Support a battery pack inside a round, sealed tube. The pack weighs 1.02 kg and is 50 mm square and 190 mm long, with 5 mm corner radii. A tray above locates it but is too weak to carry it.

With the tube's axis as datum, the bore radius is 39.7 mm and the underside of the pack lies 30 mm below the axis. Two supports share the weight, with their middles 45 mm before and behind the middle of the pack. They are glued to its underside before the tube goes on, so that the tube can't push them along. Straps pass under the pack 76 mm each way from its middle and must stay clear.

The tube is slid on over the finished assembly, so the support may not jam in it or damage the pack's soft pouch. It stays dry. Four are needed a year, two for each of two tubes.

The gap under the pack is a segment of a circle, so the part is that segment: flat on top and round below. Foam spreads the load on the pouch, is light and insulates. It is laser cut from 25 mm sheet, so the sheet gives the length and only the outline is cut.

The round side has a radius of 39.5 mm, 0.2 mm less than the bore, so the tube slides over it. The top is 40 mm wide, which is the flat part of the pack's underside between its corner radii. At the middle the saddle is 9.5 mm high.

Each one carries about 5 N on 40 x 25 = 1000 mm², or 5 kPa, a light load for foam. At 25 mm long it ends more than 15 mm short of the nearest strap.

The model, in CadQuery:

```python
"""Pack saddle. Lies in the tube's bore and carries the pack, which is too heavy for the tray above it."""

import cadquery as cq

POD_BORE_R = 39.7
PACK = 50
PACK_PAD_T = 2
SADDLE_W = 40
SADDLE_T = 25
POD_TRAY_LEVEL = 22
PACK_TOP = POD_TRAY_LEVEL - PACK_PAD_T

saddle = (
    cq.Workplane("XY")
    .circle(POD_BORE_R - 0.2)
    .extrude(SADDLE_T)
    .intersect(
        cq.Workplane("XY")
        .center(0, PACK_TOP - PACK - POD_BORE_R / 2)
        .rect(SADDLE_W, POD_BORE_R)
        .extrude(SADDLE_T)
    )
)

result = saddle
```
